A breaker's main carrier reaches through an insulating web and swings this part 24°, which moves the neutral contact arm. Depths are measured behind the web, radii from the common axis.
- Key on the main carrier: 6.8 mm round, two flats 4.4 mm apart, corners rounded 0.5 mm, ending at depth 1.4 mm
- The web's bore is 7.4 mm wide; the gap round the key must be covered
- Contact arm: turns on the same axis, at depth 1.5 to 2.7 mm; its tail is 2.6 mm wide
- Contact spring: 3.2 mm across, centred at depth 2.1 mm, pushes on the tail at 7.8 mm radius; 6.3 mm long with the arm at rest, up to 9.4 N when closed
- At rest the arm lies on a stop, 7° ahead of the flats in the closing direction
- Case wall at depth 4.2 mm
- 2,000,000 a year

This part has to seat the spring, stop the arm and turn with the key, all within 4.2 mm of depth. A 1.25 mm plate carries two lugs, 2.4 mm high. One is a U that holds the spring's end, with a 1.2 mm back wall; the other stops the tail. Both reach 1.1 mm past the arm, so it can't slip over them.

The spring is thicker than the space beside the arm and would foul the plate by 0.9 mm. A window through the plate lets it sink in.

Round the key the plate is a disc 9.4 mm across. It overlaps the web's bore by 1 mm all round and lengthens the path between the poles.

The contact's torque of 9.4 × 7.8 = 73 N mm goes through the flats. The hole is 0.03 mm tighter than the key, since play there would be lost from the contact's overtravel. I mould it in PBT-GF30, which hardly swells in damp air and so keeps this fit.

The part in FreeCAD (millimetres):

```python
"""Neutral carrier. Pressed on the main carrier's key behind the web, where it covers the gap in the web's bore.

The common axis is z. The back of the web is at z = -3.5, and depth grows toward -z.
"""

import math
import FreeCAD as App
import Part
from FreeCAD import Vector

DRAFT = 0.6
PLAY = 0.1
LUG_W = (-7.3, 4.2)
JOURNAL_R = 3.5
KEY_FLATS = 4.4
KEY_W = (-4.9, -3.65)
PRESS, KEY_CORNER = 0.015, 0.5  # a light press fit, a side, for glass-filled hubs
ARM_TAIL = 1.3
SPRING_ARM = 7.8
OVERTRAVEL = 7
CONTACT_SPRING = dict(wire=0.45, outer=3.2, coils=6, free=8, fitted=6.3)


def figure(*points, w):
    """A polygon at height w; a third number rounds a corner."""
    corners = []
    for i, (x, y, *own) in enumerate(points):
        p = Vector(x, y, w)
        if not own:
            corners.append((p, None, p))
            continue
        radius = own[0]
        before, after = points[i - 1], points[(i + 1) % len(points)]
        a = (Vector(before[0], before[1], w) - p).normalize()
        b = (Vector(after[0], after[1], w) - p).normalize()
        half = a.getAngle(b) / 2
        reach = radius / math.tan(half)
        middle = p + (a + b).normalize() * (radius / math.sin(half) - radius)
        corners.append((p + a * reach, middle, p + b * reach))
    edges = []
    for i, (start, middle, end) in enumerate(corners):
        if middle is not None:
            edges.append(Part.Arc(start, middle, end).toShape())
        edges.append(Part.makeLine(end, corners[(i + 1) % len(corners)][0]))
    return Part.Wire(edges)


def block(x0, x1, v0, v1, w):
    return figure((x0, v0), (x1, v0), (x1, v1), (x0, v1), w=w)


def prism(wire, start, end):
    """The wire at w = start, extruded to w = end."""
    return Part.Face(wire).extrude(Vector(0, 0, end - start))


SEAT_X, SEAT_HALF = -ARM_TAIL - CONTACT_SPRING["fitted"], CONTACT_SPRING["outer"] / 2 + PLAY


def arm_lugs(w, inset=0):
    """A contact spring's seat and its arm's stop, in outline at height w."""
    x0, x1 = SEAT_X - 1.2 + inset, SEAT_X + 1.6 - inset
    v0, v1 = SPRING_ARM - SEAT_HALF - 0.9 + inset, SPRING_ARM + SEAT_HALF + 0.9 - inset
    floor = SEAT_X - inset
    low, high = SPRING_ARM - SEAT_HALF - inset, SPRING_ARM + SEAT_HALF + inset
    seat = figure(
        (x0, v0, 1.2 - inset), (x1, v0), (x1, low), (floor, low),
        (floor, high), (x1, high), (x1, v1), (x0, v1, 1.2 - inset),
        w=w,
    )
    stop = block(ARM_TAIL + inset, ARM_TAIL + 1.8 - inset, 5.5 + inset, SPRING_ARM + 1.2 - inset, w)
    return seat, stop


def carrier_key(less=0):
    r = JOURNAL_R - PLAY - less
    v = KEY_FLATS / 2 - less
    x = math.sqrt(r**2 - v**2)
    w = KEY_W[0]
    wire = Part.Wire([
        Part.makeLine(Vector(-x, v, w), Vector(x, v, w)),
        Part.Arc(Vector(x, v, w), Vector(r, 0, w), Vector(x, -v, w)).toShape(),
        Part.makeLine(Vector(x, -v, w), Vector(-x, -v, w)),
        Part.Arc(Vector(-x, -v, w), Vector(-r, 0, w), Vector(-x, v, w)).toShape(),
    ])
    key = prism(wire, *KEY_W)
    corners = [e for e in key.Edges if e.BoundBox.ZLength > 0.5]
    return key.makeFillet(KEY_CORNER - less, corners)


top = SPRING_ARM + SEAT_HALF + 1.1
plate = prism(
    figure((3.4, 0), (3.4, top, 1), (SEAT_X - 1.3, top, 1.4), (SEAT_X - 1.3, 3.6, 1), (-4, 0), w=KEY_W[0]),
    *KEY_W,
)
window = prism(
    block(SEAT_X, -0.8, SPRING_ARM - SEAT_HALF - 0.4, SPRING_ARM + SEAT_HALF, KEY_W[0]),
    *KEY_W,
)
hub = Part.makeCylinder(JOURNAL_R + 1.2, KEY_W[1] - KEY_W[0], Vector(0, 0, KEY_W[0]))
hub = hub.rotated(Vector(0, 0, 0), Vector(0, 0, 1), 90)  # its seam lies inside the plate
plate = plate.cut(window).fuse(hub).removeSplitter()

# The lugs narrow from the plate's top face to their ends
inset = (KEY_W[1] - LUG_W[0]) * math.tan(math.radians(DRAFT))
lugs = [
    Part.makeLoft([root, tip], True, True)
    for root, tip in zip(arm_lugs(KEY_W[1]), arm_lugs(LUG_W[0], inset))
]

part = plate.multiFuse(lugs).removeSplitter()
part = part.rotated(Vector(0, 0, 0), Vector(0, 0, 1), -OVERTRAVEL)
part = part.cut(carrier_key(PRESS))

result = part.removeSplitter()
Part.show(result)
```
